Needed: 4,000 hubs a year that carry the tyres of a small indoor robot on its gearmotor shafts, and that pupils can pull off and push on by hand. All distances run outward from the gearbox's face. The 3 mm shaft ends at 9.3 mm and has a flat that leaves 2.5 mm of its thickness, from 1.0 mm to its end; a 3.9 mm bush stands out 0.6 mm. More than 7 mm from the axis, a connector reaches out to 1.7 mm. The tyre is centred at 6.85 mm, is 6.3 mm wide and wants a 26 mm seat; its bore has a groove at mid-width, 0.75 mm deep, 2.7 mm wide at the mouth and 1.3 mm at the bottom. The hub transmits 28 mN m when the motor stalls, carries up to 1 N and may reach out to 12 mm.

Torque goes through the shaft's flat, so the bore is a D. The hub grips 8.3 mm of flat, 2.24 mm wide. At stall, half that width carries about 28 / 0.75 = 37 N, or 4 MPa on average, which ABS bears easily.

Grip comes from spring and crush. The bore is 0.04 mm under the shaft, a 1 mm slit opposite the flat lets the 6.4 mm boss open, and four small ribs stand 0.1 mm into the shaft's round.

A nose, 5 mm across and 2.6 mm long, runs inward and stops where the flat begins. That fixes the wheel's position without a gauge and keeps the rim 1.9 mm from the connector.

The rim is 26 mm across and 6.5 mm wide. A bead 0.7 mm high fits the tyre's groove. The injection mould parts through that bead, so the parting line is hidden and both sides draft away from it. Three spokes widen toward the rim and are cored from the inner face to avoid thick spots.

The part in CadQuery (millimetres):

```python
"""Wheel hub. z = 0 lies at the rim's mid-width, 6.85 mm out from the gearbox's face, and z runs outward.
WHEEL_FACE_Y (the rim's outer face) and MOTOR_FACE_Y (the gearbox's face) count from the robot's centre line."""

import math
import cadquery as cq

WHEEL_W = 6.5
WHEEL_FACE_Y = 45
RIM_D, WINDOW_D, BOSS_D = 26, 23, 6.4
SPOKES, SPOKE_ROOT, SPOKE_FLARE = 3, 0.6, 10  # a spoke's sides, SPOKE_ROOT apart on the axis, open by SPOKE_FLARE each
WINDOW_CORNER, HUB_EDGE, HUB_SLIT = 1.8, 0.4, 1.0
HUB_GRIP, HUB_LEAD_IN = 0.04, 0.3  # the D bore is this much under the shaft; its flat carries the torque
NOSE_D = 5  # the boss runs on inward, and stops on the end of the shaft's flat
CRUSH, CRUSH_RIB_D, RIB_LEAD_IN = 0.2, 0.6, 0.3  # crush ribs give twice the tolerance of a moulding
HUB_RIBS, HUB_RIB_L = 4, 4  # at the inner end of the bore
BEAD_H, BEAD_ROOT, BEAD_TOP = 0.7, 2.6, 1.2  # keeps the tyre on the rim
SPOKE_POCKET_R, SPOKE_POCKET_D, SPOKE_POCKET_DEEP = 10.2, 2.4, 5  # cored from the inner face
DRAFT = 1
SLIT_TAPER = 2  # from the slit's slanted parting, which leaves 0.6 of draft
MOTOR_FACE_Y = 34.9
SHAFT_D = 3
SHAFT_FLAT = 2.5
FLAT_FROM = 1
NOSE_L = WHEEL_FACE_Y - WHEEL_W - MOTOR_FACE_Y - FLAT_FROM
BORE_PARTING = HUB_LEAD_IN + RIB_LEAD_IN - WHEEL_W / 2 - NOSE_L  # the hub's bore is parted at the lead-in of its crush ribs


def d_section(d, over_flat):
    """A round with its flat toward +x."""
    x = over_flat - d / 2
    y = math.sqrt((d / 2) ** 2 - x**2)
    return cq.Workplane("XY").moveTo(x, -y).threePointArc((-d / 2, 0), (x, y)).close()


def crush_rib(length):
    """Runs up from its pointed end."""
    return (
        cq.Workplane("XZ")
        .polyline([(0, 0), (CRUSH_RIB_D / 4, 0), (CRUSH_RIB_D / 2, RIB_LEAD_IN), (CRUSH_RIB_D / 2, length), (0, length)])
        .close()
        .revolve(360, (0, 0), (0, 1))
    )


def rib_offset(size):
    """From the middle of a part of this size to the axis of a crush rib that grips it."""
    return (size - CRUSH + CRUSH_RIB_D) / 2


def hub_slit():
    """The hub's slit, which widens to both sides of its parting; that slants from the bore's parting out to the boss's waist."""
    along = cq.Plane(origin=(-BOSS_D / 2, 0, 0), xDir=(0, 1, 0), normal=(-(BOSS_D - SHAFT_D) / 2, 0, -BORE_PARTING))
    waist = HUB_SLIT / 2
    end = waist + BOSS_D * math.tan(math.radians(SLIT_TAPER))
    return (
        cq.Workplane(along)
        .polyline([(waist, 0), (end, BOSS_D), (-end, BOSS_D), (-waist, 0), (-end, -BOSS_D), (end, -BOSS_D)])
        .close()
        .extrude(1.5 * WHEEL_W, both=True)
        .intersect(cq.Workplane("XY").box(BOSS_D, BOSS_D, 2 * WHEEL_W).translate((-BOSS_D / 2, 0, 0)))
    )


half, rim = WHEEL_W / 2, RIM_D / 2
inner_end = -half - NOSE_L
spoke_end = SPOKE_ROOT / 2 + rim * math.tan(math.radians(SPOKE_FLARE))
slope = math.tan(math.radians(DRAFT))
spoke = [(0, -SPOKE_ROOT / 2), (rim, -spoke_end), (rim, spoke_end), (0, SPOKE_ROOT / 2), (0, -SPOKE_ROOT / 2)]
windows = (
    cq.Sketch()
    .circle(WINDOW_D / 2)
    .circle(BOSS_D / 2, mode="s")
    .parray(0, 0, 360, SPOKES)
    .polygon(spoke, mode="s")
    .reset()
    .vertices()
    .fillet(WINDOW_CORNER)
    .reset()
)

hub = cq.Workplane(obj=cq.Solid.makeCone(rim, rim - half * slope, half))
hub = hub.cut(cq.Workplane("XY").placeSketch(windows).extrude(WHEEL_W, taper=-DRAFT))
window_edges = [edge for wire in hub.faces(">Z").val().innerWires() for edge in wire.Edges()]
hub = hub.newObject(window_edges).fillet(HUB_EDGE)
bead = (  # the tyre's bead
    cq.Workplane("XZ")
    .polyline([(rim - 0.5, 0), (rim + BEAD_H, 0), (rim + BEAD_H - 0.02, BEAD_TOP / 2), (rim - 0.5, BEAD_ROOT / 2 + 0.5)])
    .close()
    .revolve(360, (0, 0), (0, 1))
)
hub = hub.union(bead)
hub = hub.mirror("XY", union=True)
nose = cq.Solid.makeCone(NOSE_D / 2, NOSE_D / 2 - NOSE_L * slope, NOSE_L, cq.Vector(0, 0, -half), cq.Vector(0, 0, -1))
hub = hub.union(cq.Workplane(obj=nose))

# bore for the 3 mm D shaft of an N20 gearmotor; its flat stays square at the mouth, as the stop
hub = hub.cut(d_section(SHAFT_D - HUB_GRIP, SHAFT_FLAT - HUB_GRIP).extrude(-inner_end, both=True))
hub = hub.faces("<Z").edges("%CIRCLE").edges(cq.selectors.RadiusNthSelector(0)).chamfer(HUB_LEAD_IN)

step = 360 / (HUB_RIBS + 1)  # crush ribs round the bore, none on the flat
rib = crush_rib(HUB_RIB_L).translate((rib_offset(SHAFT_D), 0, inner_end + HUB_LEAD_IN))
for i in range(HUB_RIBS):
    hub = hub.union(rib.rotate((0, 0, 0), (0, 0, 1), (i + 1) * step))

hub = hub.cut(hub_slit())  # the slit lets the boss spring
hub = hub.cut(
    cq.Workplane("XY", origin=(0, 0, -half))
    .polarArray(SPOKE_POCKET_R, 0, 360, SPOKES)
    .circle(SPOKE_POCKET_D / 2)
    .extrude(SPOKE_POCKET_DEEP, taper=DRAFT)
)

result = hub
```
